At the elbow of a robot arm, a hub turns on a fixed post and carries the outer link. It is driven by a T2.5 belt, 6 mm wide, from a fixed 70-tooth pulley, and must turn exactly twice as far as the inner link does.

The hub runs on a matched pair of 12 x 21 x 5 mm angular-contact bearings. Take the lower one's underside as datum; the upper one's top is at 26 mm. The belt's middle is at 3.25 mm. The outer link rests on the hub at 27 mm, centred in a 32 mm bore, and is fixed from above. Between 16.5 and 21 mm the hub passes a cover with a 33 mm hole.

Torque reaches 0.75 N m and tilt 1.5 N m. Nothing above or below keeps the hub from lifting off its bearings. 200 a year.

Twice the angle means half the teeth, so the hub has 35, cut straight into it. One piece of 6061-T6 holds pulley, bearing seats and link seat. Both seats are bored in the same chucking as the rim, and the rim is then hobbed on an arbor in that bore, which keeps the teeth true to the bearings.

The bore is 20.987 mm, a light press on the outer rings, because only that press keeps the hub from lifting. More would raise the pair's preload. With the bore anywhere from 20.980 to 20.994 mm and class P4 rings from 20.995 to 21 mm, the press could be 0.001 to 0.020 mm, so each hub is gauged and takes a pair whose marked size leaves 0.005 to 0.015 mm. A 1 mm lip at the top rests on the upper bearing and takes the weight.

Above the 8 mm toothed face the hub narrows to 23.6 mm, below the tooth gaps, so that a hob of 25 mm diameter can run out; one of over 30 mm would cut into the top before the gaps are through. That neck has a 1.3 mm wall, and 1.5 N m stresses it by only about 3 MPa. The top is 31.96 mm across and 9.5 mm thick, for four M2.5 threads 6.5 mm deep and a dowel.

CAD program (FreeCAD, mm):

```python
"""Elbow hub. The small pulley of the belt, which carries the outer link. The neck lets a 25 mm hob run out."""

import math
import FreeCAD as App
import Part
from FreeCAD import Vector


def polar(r, angle):
    return r * math.cos(math.radians(angle)), r * math.sin(math.radians(angle))


def ring(r, count, start=0):
    return [polar(r, start + 360 * k / count) for k in range(count)]


PITCH = {2: 0.4, 2.5: 0.45, 3: 0.5, 4: 0.7, 5: 0.8, 6: 1, 8: 1.25}
PILOT_PLAY = 0.04
PAIR_FIT = 0.013  # interference that holds the hub on its matched pair, at the middle of the bore's limits, 20.980 to 20.994
DOWEL_FIT = 0.02  # reamed under size where a dowel is pressed in, over size where it locates
B71801 = (12, 21, 5)
# cords over the pulley's tips; a tooth's height and its two widths; depth of the pulley's gap
T2_5 = {"name": "T2.5", "pitch": 2.5, "cord": 0.25, "back": 0.6, "tooth": 0.7, "root": 1.5, "tip": 1, "gap": 1.3}
HUB_D = 32
ELBOW_TEETH = 35
HUB_H = 27
HUB_SEAT = 1
HUB_SCREWS = ring(13.25, 4, 45)
HUB_DOWEL = (0, 13.25)
UP = Vector(0, 0, 1)
DOWN = Vector(0, 0, -1)


def on(z, points=((0, 0),)):
    return [Vector(x, y, z) for x, y in points]


def outline(profile):
    """(radius, z) corners of a profile given as (diameter, z) or (diameter, z, chamfer)."""
    corners, out = [Vector(p[0] / 2, p[1], 0) for p in profile], []
    for k, (p, here) in enumerate(zip(profile, corners)):
        neighbours = corners[k - 1], corners[(k + 1) % len(corners)]
        out += [here + (n - here).normalize() * p[2] for n in neighbours] if len(p) > 2 else [here]
    return [(round(p.x, 4), round(p.y, 4)) for p in out]


def section(profile):
    points = [Vector(r, 0, z) for r, z in outline(profile)]
    return Part.Face(Part.makePolygon(points + points[:1]))


def drilled(at, d, depth):
    return Part.makeCylinder(d / 2, depth, at, DOWN)


def blind(at, d, depth, point=140):
    """A drilled hole that ends in the drill's point."""
    tip = Part.makeCone(d / 2, 0, d / 2 / math.tan(math.radians(point / 2)), at + DOWN * depth, DOWN)
    return drilled(at, d, depth).fuse(tip)


def tapped(at, m, depth, pitch=None):
    pitch = pitch or PITCH[m]
    return drilled(at, m, depth).fuse(blind(at, round(20 * (m - pitch)) / 20, depth + 2 * pitch))


def tip_d(teeth, belt=T2_5):
    return round(teeth * belt["pitch"] / math.pi - 2 * belt["cord"], 2)


def grooves(teeth, z, height, belt=T2_5):
    """All that lies outside the teeth of a timing pulley. The gaps have no backlash: they are the belt's own tooth, relieved under its tip."""
    r, lean = tip_d(teeth, belt) / 2, (belt["root"] - belt["tip"]) / 2 / belt["tooth"]
    flank = [(0.1, belt["root"] / 2 + 0.1 * lean), (-belt["tooth"], belt["tip"] / 2), (-belt["gap"], 0.3)]
    gap = [Vector(r + x, -y, z) for x, y in flank] + [Vector(r + x, y, z) for x, y in flank[::-1]]
    rim = [App.Rotation(UP, 360 * k / teeth).multVec(p) for k in range(teeth) for p in gap]
    toothed = Part.Face(Part.makePolygon(rim + rim[:1])).extrude(UP * height)
    return Part.makeCylinder(r + 2, height, Vector(0, 0, z)).cut(toothed)


ELBOW_FACE = 8
HUB_PROFILE = [(B71801[1] - PAIR_FIT, 0, 0.3), (tip_d(ELBOW_TEETH), 0), (tip_d(ELBOW_TEETH), ELBOW_FACE), (23.6, ELBOW_FACE), (23.6, HUB_H - 9.5), (HUB_D - PILOT_PLAY, HUB_H - 9.5, 0.3),
               (HUB_D - PILOT_PLAY, HUB_H, 0.3), (18.2, HUB_H), (18.2, HUB_H - HUB_SEAT), (B71801[1] - PAIR_FIT, HUB_H - HUB_SEAT)]

part = section(HUB_PROFILE).revolve(Vector(0, 0, 0), UP, 360)
part = part.cut(grooves(ELBOW_TEETH, 0, ELBOW_FACE))
for at in on(HUB_H, HUB_SCREWS):
    part = part.cut(tapped(at, 2.5, 6.5))
for at in on(HUB_H, [HUB_DOWEL]):
    part = part.cut(blind(at, 2.5 - DOWEL_FIT, 4.7))

result = part.removeSplitter()
Part.show(result)
```
